- Pivot for one side of a tilting foot support. The foot is reset by hand a few times per patient and is otherwise locked by a sprung pin 16 mm from the pivot.
- Datum: the inner face of a 6 mm arm with an 11.5 mm hole. Behind the arm is the hub that carries the locking pin. The hub has an 11 mm seat, 8 mm deep, then a clearance hole for an M8 bolt.
- The foot support's ear is 4 mm thick, bored 14 mm, and stands 1.7 mm off the datum. It must turn freely however tight the bolt is.
- The locking pin must keep meeting its holes, which have 0.2 mm of play.
- Load: up to 2,000 N across the pivot if one side alone holds the foot.
- Quantity: 2,000 a year.

The locking pin finds its holes only if the pivot is centred on the part that carries the pin. So the bush ignores the loose hole in the arm: a 10.98 mm spigot, 13 mm long, passes through it and sits 7 mm deep in the hub's seat. An 8.2 mm bore clears the M8 bolt, which clamps the bush's shoulder against the arm and has no centring to do.

The 13.96 mm journal is 5.9 mm long. That is the 1.7 mm gap, the 4 mm ear and 0.2 mm of play, so the ear stays free at any bolt torque. A 20 × 2 mm flange keeps it on.

At 2,000 N the journal presses on the ear with 2,000 / (14 × 4) = 36 MPa. The foot is locked at that load, so there is no sliding under it. Phosphor bronze turns cleanly and runs against the aluminium ear without seizing.

The model, in OpenSCAD:

```openscad
// Ankle bush. The foot bracket's pivot. Its spigot centres it in the hub that carries the plunger; the bolt only clamps its shoulder on the arm.

$fn = 96;

ARM_T = 6;
ANKLE_JOURNAL = [14, 5.9];
ANKLE_FLANGE = [20, 2];
ANKLE_SPIGOT = 11;
ANKLE_SEAT = 8;
HUB_BORE = 8.2;

ANKLE_SPIGOT_D = ANKLE_SPIGOT - 0.02;
ANKLE_SPIGOT_L = ARM_T + ANKLE_SEAT - 1;
ANKLE_BUSH_L = ANKLE_JOURNAL[1] + ANKLE_FLANGE[1];
CHAMFER = 0.3;

module bush() {
    bore_r = HUB_BORE / 2;
    flange_r = ANKLE_FLANGE[0] / 2;
    journal_r = (ANKLE_JOURNAL[0] - 0.04) / 2;
    spigot_r = ANKLE_SPIGOT_D / 2;

    rotate_extrude()
        polygon([
            [bore_r, -ANKLE_BUSH_L],
            [flange_r - CHAMFER, -ANKLE_BUSH_L],
            [flange_r, -ANKLE_BUSH_L + CHAMFER],
            [flange_r, -ANKLE_JOURNAL[1]],
            [journal_r, -ANKLE_JOURNAL[1]],
            [journal_r, 0],
            [spigot_r, 0],
            [spigot_r, ANKLE_SPIGOT_L - CHAMFER],
            [spigot_r - CHAMFER, ANKLE_SPIGOT_L],
            [bore_r, ANKLE_SPIGOT_L]
        ]);
}

bush();
```
